Design the nozzle body that sprays wafers in a spin rinse dryer. Depths count from the inner face of the bowl's wall.

- The wall has a radius of 192 mm, is 2.5 mm thick and has an 11 mm hole for each nozzle. Behind it the supply manifold has an Rp 1/8 thread from 4 to 11 mm deep, then an 8.6 mm bore.
- The rotor turns 17.5 mm in front of the wall. Keep at least 5 mm clear of it.
- A swirl insert, 6.3 mm across and 4 mm long, is pressed in from the inlet. Its outlet face has a 3.4 mm chamber fed by four open slots, which the body must cover.
- Flow with the insert: 1.5 l/min of deionised water at 2.4 bar, as a cone. Supply reaches 2.8 bar. Other nozzles pass nitrogen at 70 °C.
- It is fitted and removed from inside the bowl, whose wall reaches 90 °C.
- Yearly need: 3,000.

At 3,000 a year a mould pays, and PVDF stands deionised water and 90 °C without corroding.

The threaded stem, 10 mm long, passes the wall and engages the manifold by almost 6 mm. A hexagon, 12.7 mm over its flats and 5 mm high, takes the spanner and covers the 11 mm hole. The tip is 8.5 mm high and leaves almost 9 mm to the rotor.

Inside, the inlet narrows from 6.5 to 6.2 mm, so the 6.3 mm insert starts easily and ends tight. It stops on a step with a 3.4 mm opening. The step covers the slots, and the water pushes the insert against it.

A cone leads on to the 1.8 mm orifice. There 1.5 l/min means 25 cm³/s / 2.54 mm² = 9.8 m/s, against 22 m/s for a free jet at 2.4 bar; the swirl must use up the rest, to be tested.

The passage widens both ways from the orifice, so two mould cores meet there and pull straight out.

The model, in build123d:

```python
"""Spray nozzle. z = 0 on the bowl's wall."""

from math import cos, radians, sin
from build123d import *

Z = Vector(0, 0, 1)
CUT = Mode.SUBTRACT
BSP_1_8 = 9.7
BREAK = 0.5  # chamfer on turned edges


def polar(radius, angle, about=(0, 0)):
    return (about[0] + radius * cos(radians(angle)), about[1] + radius * sin(radians(angle)))


def circle_of(count, diameter, start=0):
    return [polar(diameter / 2, start + 360 * k / count) for k in range(count)]


NOZZLE_STEM, NOZZLE_HEX, NOZZLE_CORNERS, NOZZLE_TIP, NOZZLE_ORIFICE, NOZZLE_THROAT = 10, (12.7, 5), 14, 8.5, 1.8, 6
SWIRL_D = 6.2
SWIRL_LONG = 4
SWIRL_SEAT = 3
SWIRL_ROOM = 3.4


def outline(corners, plane=Plane.XY):
    """A sketch through corners (x, y), (x, y, radius) or (x, y, -chamfer)."""
    with BuildSketch(plane) as sketch:
        Polygon(*[c[:2] for c in corners], align=None)
        for x, y, size in (c for c in corners if len(c) == 3):
            corner = sketch.vertices().sort_by_distance((x, y, 0))[0]
            if size > 0:
                fillet(corner, size)
            else:
                chamfer(corner, -size)
    return sketch.sketch


def oblong(xs, ys, radius=None):
    return [(x, y, radius) if radius else (x, y) for x, y in ((xs[0], ys[0]), (xs[1], ys[0]), (xs[1], ys[1]), (xs[0], ys[1]))]


def prism(corners, ends, plane=Plane.XY, mode=Mode.ADD):
    extrude(outline(corners, plane.offset(ends[0])), amount=ends[1] - ends[0], dir=plane.z_dir, mode=mode)


def turned(profile, mode=Mode.ADD):
    """Revolves corners (diameter, z) about z."""
    revolve(outline([(c[0] / 2, *c[1:]) for c in profile], Plane.XZ), Axis.Z, mode=mode)


def hexagon(flats, length, start=(0, 0, 0), way=Z, mode=Mode.ADD):
    prism(circle_of(6, flats / cos(radians(30))), (0, length), Plane(origin=start, z_dir=way), mode)


def nozzle_passage():
    """Inlet, seat of the swirl core, swirl chamber, orifice and mouth."""
    with BuildPart() as part:
        turned([(0, -NOZZLE_STEM), (SWIRL_D + 0.3, -NOZZLE_STEM), (SWIRL_D, SWIRL_SEAT - SWIRL_LONG), (SWIRL_D, SWIRL_SEAT), (SWIRL_ROOM, SWIRL_SEAT),
                (NOZZLE_ORIFICE, NOZZLE_THROAT), (NOZZLE_ORIFICE, NOZZLE_TIP - 1), (4, NOZZLE_TIP), (0, NOZZLE_TIP)])
    return part.part


with BuildPart() as part:
    turned([(0, -NOZZLE_STEM), (BSP_1_8, -NOZZLE_STEM, -BREAK), (BSP_1_8, 0), (10, 0), (10, NOZZLE_THROAT), (7, NOZZLE_TIP, 1), (0, NOZZLE_TIP)])
    hexagon(*NOZZLE_HEX)
    turned(oblong((NOZZLE_CORNERS, NOZZLE_CORNERS + 2), (0, NOZZLE_HEX[1])), CUT)
    add(nozzle_passage(), mode=CUT)

result = part.part
```
